The battery of a turning machine hangs behind its deck on a thin plate. Two beams, one on each side, stiffen that plate; this is the left one. Datum: turning axis and deck top, x to the right, y rearward.

- M3 threads in the deck at x −18.5, y −21, 47 and 92; a fourth in the battery dock at y 137.5, level with the deck.
- Tail: 1.5 kg at y 182, shared by both beams. In recoil, pads catch it after 2 mm.
- A gearbox reaches out to x −23.7. Its motor, 24.4 mm across, runs on to x −55, with its axis at y 69.6, 12.5 mm up.
- Another motor, 55 mm across, lies crosswise above y −6, its axis 40.1 mm up.
- A charger begins at x −29; a hood leaves 32.5 mm of height.
- Splashes. 2,000 a year.

Height gives stiffness at little weight, so the beam is an upright wall with four bent tabs, laser-cut from 1.52 mm 5052 sheet, which bends without cracking. The wall stands from x −25 to −26.5, between gearbox and charger.

Its top follows the neighbours: 11.6 mm high under the crosswise motor, 1 mm clear of it, then up to 19 mm behind. The gearbox's motor passes through the wall, so an opening 26 mm wide surrounds it and the wall arches over.

That arch is the weakest section, 6.6 mm high. Half the tail's weight, 7.4 N, acts 112 mm behind it: 7.4 × 112 / (1.52 × 6.6² / 6) = 75 MPa, even without the deck's help. The recoil load is to be tested.

Four triangular windows leave a cross of struts behind the arch. Anodising protects the sheet.

CAD program (build123d, mm):

```python
"""Left tail beam. Heights count from the floor: the deck top, the brief's datum, is at z 29.9."""

import math
from build123d import *

X, Y, Z = Vector(1, 0, 0), Vector(0, 1, 0), Vector(0, 0, 1)
SIDES = (1, -1)
ADD, CUT = Mode.ADD, Mode.SUBTRACT


def polar(r, angle):
    return r * math.cos(math.radians(angle)), r * math.sin(math.radians(angle))


def both(points):
    """The points on the right side, then their twins on the left."""
    return [(s * p[0], *p[1:]) for s in SIDES for p in points]


def sided(points, s):
    return [(s * p[0], *p[1:]) for p in points]


BEAM_T = 1.52
DECK_T = 1.9
CLEAR = {2.5: 2.9, 3: 3.4, 4: 4.5, 5: 5.5, 6: 6.6}
MODULE = 1
GEAR_TEETH = 120
PINION_TEETH = 20
DECK_Z = 28
DECK_TOP = DECK_Z + DECK_T
PINION_ANGLE = 84
PINION_AT = polar(MODULE * (GEAR_TEETH + PINION_TEETH) / 2, PINION_ANGLE)
PAN_CAN = (24.4, 12.5)
STRAP_W = 80
BEAM_HALF, BEAM_TAB_X, BEAM_END = 25, 14, 142  # two lattice beams carry the tail from the bearing
BEAM_TABS = [(-27, -15.5), (42, 52), (87, 97), (124, BEAM_END)]
BEAM_SCREWS, LUG_SCREWS = both([(18.5, y) for y in (-21, 47, 92)]), both([(18.5, 137.5)])
BEAM_SIDE = [(-27, 36, 2), (-15, 41.5, 10), (16, 41.5, 20), (40, 49, 20), (128, 46, 4), (BEAM_END, 38, 2)]
BEAM_ARCH = [(36, 44), (56, 62, 8), (84, 62, 8), (98, 44)]  # over the pan motor
BEAM_CROSSES, BEAM_CROSS = [(69.5, 40), (110.5, 38.8)], (15, 4.4, 1.3)  # centres; half length and height, and half the height where the struts cross


def winding(points):
    return 1 if sum(a[0] * b[1] - b[0] * a[1] for a, b in zip(points, [*points[1:], points[0]])) > 0 else -1


def outline(points, plane=Plane.XY):
    """A polygon; a third number rounds that corner."""
    with BuildSketch(plane) as sketch:
        Polygon(*[p[:2] for p in points[::winding(points)]], align=None)
        for p in points:
            if len(p) > 2:
                fillet(sketch.vertices().sort_by_distance((p[0], p[1], 0))[0], p[2])
    return sketch.sketch


def block(x0, x1, y0, y1, z0, z1, mode=ADD):
    with Locations(((x0 + x1) / 2, (y0 + y1) / 2, (z0 + z1) / 2)):
        Box(abs(x1 - x0), abs(y1 - y0), abs(z1 - z0), mode=mode)


def rods(points, d, start, end, plane=Plane.XY, mode=ADD):
    """Cylinders square to the plane, from one height over it to another."""
    with Locations(*[plane.location * Pos(p[0], p[1], (start + end) / 2) for p in points]):
        Cylinder(d / 2, abs(end - start), mode=mode)


def holes(points, d, start, end, plane=Plane.XY):
    rods(points, d, start, end, plane, CUT)


def shifted(points, by):
    return [(p[0] + by[0], p[1] + by[1], *p[2:]) for p in points]


SIDE = Plane.YZ  # y, z; heights are x
REAR = Plane((0, 0, 0), x_dir=X, z_dir=-Y)  # x, z; heights are -y
BEAM_FLAT, BEAM_FOOT = BEAM_HALF - BEAM_T, DECK_TOP + 2 * BEAM_T  # where a bend begins and ends


def beam_tab_sketch(s):
    with BuildSketch() as sketch:
        for y0, y1 in BEAM_TABS:
            add(outline(sided([(BEAM_TAB_X, y0, 2), (BEAM_FLAT, y0), (BEAM_FLAT, y1), (BEAM_TAB_X, y1, 2)], s)))
        with Locations(*BEAM_SCREWS, *LUG_SCREWS):
            Circle(CLEAR[3] / 2, mode=CUT)
    return sketch.sketch


def beam_wall_sketch(s):
    """A lattice wall in side view; the left one arches over the pan motor."""
    long, high, strut = BEAM_CROSS
    with BuildSketch() as sketch:
        add(outline([(BEAM_SIDE[0][0], BEAM_FOOT), *BEAM_SIDE, (BEAM_END, BEAM_FOOT)]))
        if s < 0:
            add(outline(BEAM_ARCH))
            with Locations((PINION_AT[1], DECK_TOP)):
                SlotCenterToCenter(2 * PAN_CAN[1], PAN_CAN[0] + 1.6, rotation=90, mode=CUT)
        for at in BEAM_CROSSES[s < 0:]:
            for way in SIDES:
                add(outline(shifted([(way * 3 * strut, 0, 0.4), (way * long, -high + strut, 0.6), (way * long, high - strut, 0.6)], at)), mode=CUT)
                add(outline(shifted([(0, way * strut, 0.4), (3 * strut - long, way * high, 0.3), (long - 3 * strut, way * high, 0.3)], at)), mode=CUT)
    return sketch.sketch


def tail_beam(s):
    with BuildPart() as part:
        extrude(beam_tab_sketch(s).moved(Pos(0, 0, DECK_TOP)), amount=BEAM_T, dir=Z)
        extrude(SIDE.offset(s * BEAM_HALF) * beam_wall_sketch(s), amount=BEAM_T, dir=X * s)
        for y0, y1 in BEAM_TABS:
            with BuildPart():
                rods([(s * BEAM_FLAT, BEAM_FOOT)], 4 * BEAM_T, -y0, -y1, REAR)
                holes([(s * BEAM_FLAT, BEAM_FOOT)], 2 * BEAM_T, -y0, -y1, REAR)
                block(s * BEAM_FLAT, s * STRAP_W, y0, y1, DECK_TOP, BEAM_FOOT, Mode.INTERSECT)
    return part.part


with BuildPart() as part:
    add(tail_beam(-1))

result = part.part
```
